- First thing to touch a foot: it passes the push to a switch strip before a hard part arrives.
- Datum: floor, middle of the robot; x forward.
- Skirt behind it: x = 249 in the middle, 240 at the corners, sides at y = ±220, corner radius 60. Higher up, hard covers reach x = 258.
- Switch strip on the skirt: 15 deep, 10 high, centred at z = 47, back to x = 172. It closes within 2 mm.
- Chassis plate above the lower edge: underside z = 30, M4 threads at (228, ±18) and (186, ±206). A steel strip clamps from below, on sleeves 7 mm across and 2.5 long.
- Casters need 136 mm circles free about (172, ±120). Screw heads 18 mm across hang at (158, ±201).
- Side shells begin near x = 160.
- Lowest point at least 20 mm above the floor. Mop water. 3,000 a year.

It has to give way within 2 mm and spring back for years beside mop water, so it is a hollow section in EPDM, 3 mm thick.

The switch strip is 15 deep. Adding the wall puts the outer face 18 mm outside the skirt, at x = 267, which is 9 ahead of the hard covers. From z = 27 to 66 the face stands taller than the strip, so a shoe meets rubber first.

The upper lip stops 0.3 mm short of the skirt and is free to move. The lower flange reaches 32 mm in under the chassis plate, where the steel strip clamps it. Sleeves limit the squeeze: 3 mm of rubber is pressed to 2.5, a sixth, however hard the screws are turned. The holes are 6.8 mm, so they grip the sleeves.

The flange is cut away for casters and screw heads, and the ends follow the side shells. It is pressed in one piece and drawn forward off its core.

CAD program (FreeCAD, mm):

```python
"""Bumper."""

import math
import FreeCAD as App
import Part
from FreeCAD import Vector

SIDES = (-1, 1)  # right, left
Z = Vector(0, 0, 1)
WALL = 3  # the rubber's thickness
HALF_WIDTH = 250
SIDE = [(156, 25, 30), (190, 160, 400), (204, 299, 130), (-40, 1056, 100), (-244, 1119, 32), (-158, 760, 1500), (-86, 385, 110), (-175, 304, 26), (-166, 25, 45)]
SKIRT_PLAN = (250, 240, 60)
FRONT_END_X, FRONT_HALF = 97, 221.6
EDGE_DEPTH = 15
BUMPER_Z0, BUMPER_Z1, BUMPER_OUT, BUMPER_END_X = 27, 66, EDGE_DEPTH + WALL, 148  # it leads the hard covers by 9, and switches within 2
SLEEVE_HOLE = 6.8
PLATE_Z = 30
BUMPER_SCREWS = [(228, -18), (228, 18), (186, -206), (186, 206)]
CASTER_X = 172
CASTER_Y = 120
CASTER_WAY = 136
CASTERS = [(a * CASTER_X, s * CASTER_Y) for a in (1, -1) for s in SIDES]
DECK_POSTS = [(14, -201), (-18, 0), (14, 201)]


def turns(corners, inset=0):
    """Each corner (u, v, radius) of a polygon, moved in by inset: start of its arc, apex, end, and the angle turned."""
    points = [Vector(c[0], c[1], 0) for c in corners]
    hand = math.copysign(1, sum(a.cross(b).z for a, b in zip(points, points[1:] + points[:1])))
    for k, (point, corner) in enumerate(zip(points, corners)):
        come = point - points[k - 1]
        come.normalize()
        go = points[(k + 1) % len(points)] - point
        go.normalize()
        angle = math.atan2(come.cross(go).z, come.dot(go)) * hand
        apex = point + Z.cross(come + go) * (hand * inset / (1 + come.dot(go)))
        radius = max(corner[2] - inset * math.copysign(1, angle), 0.8)
        leg = radius * math.tan(abs(angle) / 2)
        yield apex - come * leg, apex, apex + go * leg, abs(angle)


def rounded(corners, inset=0):
    """A flat face through corners (u, v, radius)."""
    arcs, edges = list(turns(corners, inset)), []
    for (start, apex, end, angle), following in zip(arcs, arcs[1:] + arcs[:1]):
        chord = (start + end) * 0.5
        middle = chord + (apex - chord) * (math.tan(angle / 4) / math.tan(angle / 2))
        edges.append(Part.Arc(start, middle, end).toShape())
        edges.append(Part.LineSegment(end, following[0]).toShape())
    return Part.Face(Part.Wire(edges))


def oblong(u0, u1, v0, v1, r):
    return [(u0, v0, r), (u1, v0, r), (u1, v1, r), (u0, v1, r)]


def mirrored(half):
    """The whole of an outline that is symmetric about v = 0."""
    return half + [(c[0], -c[1], c[2]) for c in reversed(half) if c[1]]


def prism(z, corners, depth, inset=0):
    """An outline drawn depth upward from height z."""
    return rounded(corners, inset).translated(Z * z).extrude(Z * depth)


def ring(z, corners, inset=0):
    """One section of a sculpted body: the control points of each of its arcs and straights."""
    arcs, strips = list(turns(corners, inset)), []
    for (start, apex, end, angle), following in zip(arcs, arcs[1:] + arcs[:1]):
        pull = 4 / 3 * math.tan(angle / 4) / math.tan(angle / 2)
        strips += [[start, start + (apex - start) * pull, end + (apex - end) * pull, end], [end, following[0]]]
    return [[p + Z * z for p in strip] for strip in strips]


def bezier_face(rows):
    surface = Part.BezierSurface()
    surface.increase(len(rows) - 1, len(rows[0]) - 1)
    for i, row in enumerate(rows, 1):
        for j, point in enumerate(row, 1):
            surface.setPole(i, j, point)
    return surface.toShape()


def bezier_edge(points):
    curve = Part.BezierCurve()
    curve.setPoles(points)
    return curve.toShape()


def lofted(*spans):
    """A solid through spans of sections. A span starts and ends on a section, and is drawn toward those between."""
    faces = [bezier_face(strip) for span in spans for strip in zip(*span)]
    caps = [Part.Face(Part.Wire([bezier_edge(strip) for strip in end])) for end in (spans[0][0], spans[-1][-1])]
    skin = Part.makeCompound(faces + caps)
    skin.sewShape()
    return Part.makeSolid(skin.Shells[0])


def front_plan(front, corner, r, end=FRONT_END_X):
    return mirrored([(front, 0, 1000), (corner, FRONT_HALF - 1.6, r), (end, FRONT_HALF + (FRONT_END_X - end) * 0.011, 4)])


def bumper_body(w=0):
    plan, out, low, high = front_plan(*SKIRT_PLAN, end=80), w - BUMPER_OUT, BUMPER_Z0 + w, BUMPER_Z1 - w
    a, b, c, d, e, f = [ring(z, plan, inset) for z, inset in ((low, -10), (low, out), (BUMPER_Z0 + 7, out), (BUMPER_Z1 - 16, out), (high, out), (high, -4))]
    return lofted([a, b, c], [c, d], [d, e, f])


POST_NOTCHES = [oblong(100, CASTER_X - x + 12, y - 30 * math.copysign(1, y), y + 12 * math.copysign(1, y), 10) for x, y in DECK_POSTS if y]  # round the screw heads at (158, ±201)


def bumper_ways():
    """Room for the front cover above, for casters and screws in the flange below, and for the side shells, whose corners the ends follow."""
    plan, r = front_plan(*SKIRT_PLAN, end=80), CASTER_WAY / 2
    side = prism(-HALF_WIDTH, SIDE, 2 * HALF_WIDTH, inset=-1).rotated(Vector(0, 0, 0), Vector(1, 0, 0), 90)
    return [prism(BUMPER_Z1 - 8, plan, 12, inset=-0.3), prism(BUMPER_Z0 - 2, plan, 8, inset=32), side,
            *[prism(BUMPER_Z0 - 2, oblong(x - 2 * r, x + r, y - r, y + r, r - 0.5), 8) for x, y in CASTERS[:2]],
            *[prism(BUMPER_Z0 - 2, notch, 8) for notch in POST_NOTCHES]]


bumper = bumper_body().cut([bumper_body(WALL), *bumper_ways()])
bumper = bumper.common(Part.makeBox(HALF_WIDTH, 2 * HALF_WIDTH, 2 * HALF_WIDTH, Vector(BUMPER_END_X, -HALF_WIDTH, -HALF_WIDTH)))
bumper = bumper.cut([Part.makeCylinder(SLEEVE_HOLE / 2, WALL, Vector(x, y, PLATE_Z), -Z) for x, y in BUMPER_SCREWS])

result = bumper.removeSplitter()
Part.show(result)
```
